The ceramic core of a fuse link needs a metal terminal at each end, 100,000 a year in all. Distances run outwards from the plane in which the fuse wire is welded on. The core is 6 mm across and ends at 7.7 mm, give or take 2.3 mm, because it is used as fired; it is cemented in. The wire, 0.15 mm manganin, needs two weld spots in the datum plane, about 6 mm from the axis and 90° apart. Further out the terminal is soldered in a 7.2 mm hole through a 0.5 mm copper plate, which lies from 9.9 to 10.4 mm, and it must stay clear of a lid at 11.9 mm. On assembly the core slides down a 15 mm porcelain bore and must find that hole unseen. Sand with grains up to 0.35 mm is later poured past the terminal.

A closed cup with a flange does all of this in one piece: the cup holds the core, its nose takes the solder, and the flange takes the wire. It is drawn from 0.4 mm brass, which solders well and draws less heat from a micro-weld than copper would. It stays bare for the weld.

The bore is 6.2 mm, with 0.1 mm all round for cement, and the outside is 7.0 mm, with 0.1 mm for solder. The cup is 11.5 mm long, so it passes through the plate, stops 0.4 mm short of the lid and still takes the longest core, which enters by 10 mm. The 1.2 mm radius on the nose leads it into the hole.

The flange is trimmed to four ears, each 4 mm wide and 14 mm across the tips. They centre the core with 0.5 mm to spare on each side, two of them carry the weld spots, and sand runs down between them.

The model, in build123d:

```python
"""Core cap. Flanged cup, trimmed to ears between which the sand runs.

Z runs inwards from the end of the nose; the brief's datum, where the wire is welded, is the flange's face at Z = 11.5.
"""

from build123d import *

CORE_D = 6
CORE_CAP_T = 0.4
CORE_CAP_PLAY = 0.2  # on the diameter, for cement
CORE_CAP_D = CORE_D + CORE_CAP_PLAY + 2 * CORE_CAP_T
CORE_CAP_L = 11.5  # deep enough for the 1% that the core's length strays in firing
CORE_CAP_R = 1.2  # at the flange, and at the nose, which leads into the hole in the copper plate
EARS, EAR_W, EAR_SPAN, EAR_ROOT_R = 4, 4, 14, 1  # centre the core in the tube and keep the wire off its wall


def core_cup(flange_d):
    """The core cap as drawn, with a round flange."""
    wall, top = (CORE_CAP_D - CORE_CAP_T) / 2, CORE_CAP_L - CORE_CAP_T / 2
    with BuildPart() as cup:
        with BuildSketch(Plane.XZ):
            with BuildLine():
                FilletPolyline((0, CORE_CAP_T / 2), (wall, CORE_CAP_T / 2), (wall, top), (flange_d / 2, top), radius=CORE_CAP_R - CORE_CAP_T / 2)
            trace(line_width=CORE_CAP_T)
        revolve()
    return cup.part


with BuildPart() as cap:
    add(core_cup(EAR_SPAN + 1))
    with BuildSketch() as outline:
        Circle(CORE_CAP_D / 2 + CORE_CAP_R)
        with PolarLocations((EAR_SPAN - EAR_W) / 4, EARS):
            SlotCenterToCenter((EAR_SPAN - EAR_W) / 2, EAR_W)
        fillet(outline.vertices().sort_by_distance((0, 0, 0))[:2 * EARS], EAR_ROOT_R)
    extrude(amount=CORE_CAP_L, mode=Mode.INTERSECT)

result = cap.part
```
